A hoist is pushed about by a round bar across the back of its post, and the bar needs a mount that can be unscrewed.

The post is a 69.9 mm square tube with 6 mm corner radii. Taking the bar's centre as datum, two M8 x 20 screws enter the post 33 mm above and below it. They pass through the 5 mm wall into a tapped plate 9.5 mm thick. The bar is steel tube, 20.6 mm in diameter and 394 mm long, and is welded across the mount. The middle of each grip is 159 mm from the post's centre line.

Allow for 500 N on one grip when somebody steers a loaded hoist. Indoor use, damp and oily. We need 3,000 a year.

The load at one grip twists the mount about the post: 500 N x 159 mm = 80 Nm. The plate resists by bearing on one edge while the screws hold the middle. At 38 mm wide, the arm is 19 mm, so the twist puts about 2.1 kN on each screw. When the grip is pulled, the 500 N itself adds 250 N to each, so the most is about 2.3 kN, which is light for M8. That width also stays on the flat of the post, which is 58 mm between the corner radii.

Lengthwise it is 92 mm, so the two 9 mm holes sit 13 mm from the ends. The bar crosses midway, and about 15 mm is left between it and each screw head for the weld and a socket.

Mild steel S235 is enough. At 6.35 mm thick, the plate and the post's wall leave 8.6 mm of each screw in the tapped plate. It is laser cut with 5 mm corners, welded to the bar and coated with it.

The model, in CadQuery:

```python
"""Bar plate. X runs up the post, z = 0 is the face against it, and the bar crosses at x = 0."""

import cadquery as cq

PLATE = 6.35
M8_HOLE = 9
BAR_SCREWS = (-33, 33)
BAR_PLATE = (38, 92)

result = (
    cq.Workplane("XY")
    .box(BAR_PLATE[1], BAR_PLATE[0], PLATE, centered=(True, True, False))
    .edges("|Z")
    .fillet(5)
    .cut(
        cq.Workplane("XY")
        .pushPoints([(at, 0) for at in BAR_SCREWS])
        .circle(M8_HOLE / 2)
        .extrude(PLATE)
    )
)
```
